Eight of these carry the four doors of each van, 24,000 a year, outdoors and in salt. From the vertical M8 hinge pin, whose axis lies 15 mm off the wall, the wall has two M6 threads 18 mm toward the doorway, 14 above and below the hinge's middle; the door's hinge strap, 54 mm wide, turns on the pin with a 14.3 mm knuckle, and the door's seal begins 29 mm away on the doorway side. On the other side, 70 mm from the pin, a rubber buffer with a 34 mm foot needs a seat. If someone leans on the open door, one hinge may see 450 N down and 250 N outward.

The pin needs holding on both sides of the strap, so the bracket is a channel with a cheek above and one below, 54.6 mm apart. The door's weight rests on the lower cheek: 450 N at about 12.7 mm above its root, 41 mm wide and 2.5 thick, gives 133 MPa. Stainless 304 yields above 200 and needs no paint to chip where the strap rubs.

The cheeks run on past the two screws to 27 mm, which stiffens the base where the outward pull bends it and still clears the seal by 2 mm. On the other side the base goes on as a flat tongue, 40 mm wide, and gives the buffer its seat, so one part fixes the distance between pin and buffer.

At 24,000 a year a blanking die pays. The pin's 8.3 mm holes are drilled after bending, through both cheeks at once, so that they line up.

The part in build123d (millimetres):

```python
"""Hinge bracket, drawn lying on its back: the wall's face is z = 0, x points toward the doorway, and the pin runs along y, straight over the origin."""

from math import radians, sin, tan
from build123d import *

HALF = 650
LEAF = (612, 1212, 43)
LEAF_GAP = 40
LEAF_X = 658
HINGE_OUT = 705  # pin from the doors' meeting line
STRAP = (158, 54, 3)
HINGE_BORE = 8.3
BRACKET_T = 2.5
BUFFER = (70, 30)  # from the pin, diameter
X, Y, Z = Vector(1, 0, 0), Vector(0, 1, 0), Vector(0, 0, 1)
CUT = Mode.SUBTRACT


def outline(points):
    """A face through corners (u, v) or (u, v, radius)."""
    spots, edges, ends = [Vector(*p[:2]) for p in points], [], []
    for k, p in enumerate(spots):
        a, b = (spots[k - 1] - p).normalized(), (spots[(k + 1) % len(spots)] - p).normalized()
        r, half = points[k][2] if len(points[k]) > 2 else 0, radians(a.get_angle(b)) / 2
        ends.append((p + a * (r / tan(half)), p + b * (r / tan(half))))
        if r:
            edges.append(Edge.make_three_point_arc(ends[-1][0], p + (a + b).normalized() * (r / sin(half) - r), ends[-1][1]))
    edges += [Edge.make_line(ends[k - 1][1], e[0]) for k, e in enumerate(ends) if (ends[k - 1][1] - e[0]).length > 1e-6]
    return Face(Wire(edges))


def bent(points, t, r):
    """The section of a bent sheet: one face runs through the points, the metal lies to its left, r is the inside radius."""
    spots = [Vector(*p) for p in points]
    ways = [(b - a).normalized() for a, b in zip(spots, spots[1:])]
    near, far = [], []
    for p, a, b in zip(spots, [ways[0], *ways], [*ways, ways[-1]]):
        turn = a.cross(b).Z
        q = p + Z.cross(a + b) * (t / (1 + a.dot(b)))
        radii = (0, 0) if abs(turn) < 1e-9 else (r + t, r) if turn > 0 else (r, r + t)
        near.append((p.X, p.Y, radii[0]))
        far.append((q.X, q.Y, radii[1]))
    return near + far[::-1]


def span(axis, a, b):
    """Sketch plane and way for a feature from a to b along "x" (sketched in y, z), "y" (in x, z), "z" (in x, y) or a plane's normal."""
    if isinstance(axis, Plane):
        return axis.offset(a), axis.z_dir * (b - a)
    return {"x": (Plane.YZ.offset(a), X * (b - a)), "y": (Plane.XZ.offset(-a), Y * (b - a)), "z": (Plane.XY.offset(a), Z * (b - a))}[axis]


def pad(points, axis, a, b, mode=Mode.ADD):
    """Extrudes an outline."""
    plane, way = span(axis, a, b)
    extrude(plane * outline(points), amount=way.length, dir=way.normalized(), mode=mode)


def rounds(spots, d, axis, a, b, mode=Mode.ADD):
    """Extrudes a circle at each spot."""
    plane, way = span(axis, a, b)
    extrude(Sketch([plane * Pos(*p) * Face(Wire.make_circle(d / 2)) for p in spots]), amount=way.length, dir=way.normalized(), mode=mode)


def holes(spots, d, axis, a, b):
    rounds(spots, d, axis, a, b, CUT)


def channel(width, depth, t, r):
    """A U section, its back on v = 0 and its legs toward +v."""
    return bent([(-width / 2, depth), (-width / 2, 0), (width / 2, 0), (width / 2, depth)], t, r)


BRACKET_SCREWS = [(18, 14), (18, -14)]
LEAF_OFF = (LEAF[0] + LEAF_GAP) / 2
PROUD = LEAF_X - HALF
HINGE_AT = (LEAF_OFF - HINGE_OUT, STRAP[2] + HINGE_BORE / 2)
BRACKET_W = STRAP[1] + 0.6 + 2 * BRACKET_T

pin = PROUD + HINGE_AT[1]
with BuildPart() as bracket:
    pad(channel(BRACKET_W, pin + 12, BRACKET_T, BRACKET_T), "x", -14, 27)
    pad([(-14, -1), (27, -1), (27, pin - 2, 3), (9, pin + 12, 8), (-14, pin + 12, 10)], "y", -40, 40, Mode.INTERSECT)
    pad([(0, -20), (0, 20), (-BUFFER[0] - 20, 20, 6), (-BUFFER[0] - 20, -20, 6)], "z", 0, BRACKET_T)
    holes([(0, pin)], HINGE_BORE, "y", -40, 40)
    holes(BRACKET_SCREWS, 6.6, "z", 0, BRACKET_T)

result = bracket.part
```
